At the mouth of a fire nozzle a sliding sleeve needs an end piece that breaks a hollow cone of water into fog, and that clamps the actuator's lug on the sleeve. From the lug's front face, the sleeve's M110 × 2 thread runs from 3 to 16 mm and its bore is 100; with the sleeve back, the water leaves a gap of 87 mm mean diameter at 19.5 and flies outward at 60° to the axis, and with the sleeve 30 further forward it must pass untouched as a straight jet. The lug's screw head, 10.5 across and 3.3 high, stands 84 from the axis, the actuator pushes with up to 1 kN, the piece is the robot's foremost point and gets knocked, and 100 are made a year.

Followed outward at 60°, the sheet of water reaches a radius of 66 mm at about 32 from the lug. That is where I put the teeth. The rim is 132 inside and 148 outside, and 24 slots, 8 wide and 8 deep, cut it from 29 to 37. About half the water strikes a tooth and the rest shoots through between.

Behind the teeth the inside opens from 101 to 132 at nearly the same 60°, so the sheet does not touch it early. The 101 throat is wider than the sleeve's bore and leaves the straight jet alone.

It is turned from 6061-T6 and then slotted on a mill. The thread is 14 long with a relief behind it, and the rear face clamps the lug. Outside, a cone runs from 132 to 148. Twelve blind 6 mm holes lie in the rear face. The rim is 8 mm thick, to take knocks.

The part in build123d (millimetres):

```python
"""Fog ring. z points forward along the jet, and the lug's front face, the brief's zero, is at z = 268."""

from math import cos, radians, sin
from build123d import *

def polar(radius, angle):
    return radius * cos(radians(angle)), radius * sin(radians(angle))


def bolt_circle(diameter, count, start=0):
    return [polar(diameter / 2, start + 360 * k / count) for k in range(count)]


FOG_RING = (268, (132, 148, 278), (148, 305)), (268, (110, 282), (111, 286), (101, 288), (101, 132, 297), (132, 305))
FOG_TEETH, FOG_SLOT, FOG_HOLES, FOG_HOLE = 24, (8, 8), bolt_circle(122, 12, 15), (268, (6, 274), (6, 0, 275.8))
CUT = Mode.SUBTRACT


def corners(steps):
    """A turned outline as (radius, z) points."""
    z, points = steps[0], []
    for *diameters, end in steps[1:]:
        points += [(diameters[0] / 2, z), (diameters[-1] / 2, end)]
        z = end
    return points


def turned(outside, inside=None, edge=0.5, plane=Plane.XY, mode=Mode.ADD):
    """Revolves an outline about the plane's z, with its square outer corners chamfered."""
    out = corners(outside)
    ring = out + (corners(inside) if inside else [(0, out[0][1]), (0, out[-1][1])])[::-1]
    ring, points = [Vector(p) for p, q in zip(ring, ring[1:] + ring[:1]) if p != q], []
    for a, p, b in zip(ring[-1:] + ring, ring, ring[1:] + ring[:1]):
        u, v = (p - a).normalized(), (b - p).normalized()
        broken = edge and p.X and u.cross(v).Z > 0.99 and min((p - a).length, (b - p).length) > 3.6 * edge
        points += [p - u * edge, p + v * edge] if broken else [p]
    with BuildSketch(Plane(plane.origin, plane.x_dir, -plane.y_dir)) as section:
        with BuildLine():
            Polyline(*points, close=True)
        make_face()
    revolve(section.sketch, Axis(plane.origin, plane.z_dir), mode=mode)


(width, depth), tip = FOG_SLOT, FOG_RING[0][-1][1]
with BuildPart() as ring:
    turned(*FOG_RING)
    with BuildSketch(Plane.XY.offset(tip)):
        with PolarLocations(70, FOG_TEETH):
            Rectangle(16, width)
    extrude(amount=-depth, mode=CUT)
    for at in FOG_HOLES:
        turned(FOG_HOLE, edge=0, plane=Plane(Pos(*at)), mode=CUT)

result = ring.part
```
